An outdoor rain sampler stands on one post. This leg runs along the ground from under the post to a front foot. Heights are from the floor, lengths from the post's axis.

- Front: the foot's upright face is at 877 mm, and its flange laps the leg's top at height 65. The foot's sole, top at height 5, reaches under the leg.
- Rear: a plate stands upright 45 mm behind the axis. The post's shoe plate lies on the leg at height 65.
- All neighbours are aluminium.
- Gusts put 260 N m of bending into the leg at the post.
- The hollow post drains through an 8 mm hole in the shoe, on the axis. That water must reach the ground.
- Two people carry the machine, so weight counts.
- 100 a year.

The neighbours fix the length, 877 + 45 = 922 mm, and the height, 65 - 5 = 60 mm. Width and wall are free.

I take 60 × 60 × 2 mm square tube in 6061-T6, sawn square at both ends. It welds to the aluminium neighbours and weighs about 1.2 kg. A closed section also resists twist when the post is pushed sideways.

One 8 mm hole goes through the top and bottom walls, 45 mm from the rear end. It lies under the shoe's drain, so the post and the leg empty through the same hole.

That is also where bending peaks. With the hole taken out, the section modulus is 7.8 cm³, and 260 N m gives 33 MPa. Aluminium softened by welding yields at about 110 MPa, so a 2 mm wall is enough.

The part in OpenSCAD (millimetres):

```openscad
// Long leg, about the middle of its section: Z runs back from its front end, with the post's axis at z = 877, and X is vertical.

$fn = 96;

TUBE = 60;
LIGHT_WALL = 2;
LEG_END = -877;
SHOE_BACK = 45;
DRAIN = 8;
eps = 0.01;

module square_tube(length, wall) {
    difference() {
        translate([-TUBE / 2, -TUBE / 2, 0])
            cube([TUBE, TUBE, length]);
        translate([-TUBE / 2 + wall, -TUBE / 2 + wall, -eps])
            cube([TUBE - 2 * wall, TUBE - 2 * wall, length + 2 * eps]);
    }
}

difference() {
    square_tube(SHOE_BACK - LEG_END, LIGHT_WALL);
    // drains the post and the leg
    translate([0, 0, -LEG_END])
        rotate([0, 90, 0])
            cylinder(d = DRAIN, h = 2 * TUBE, center = true);
}
```
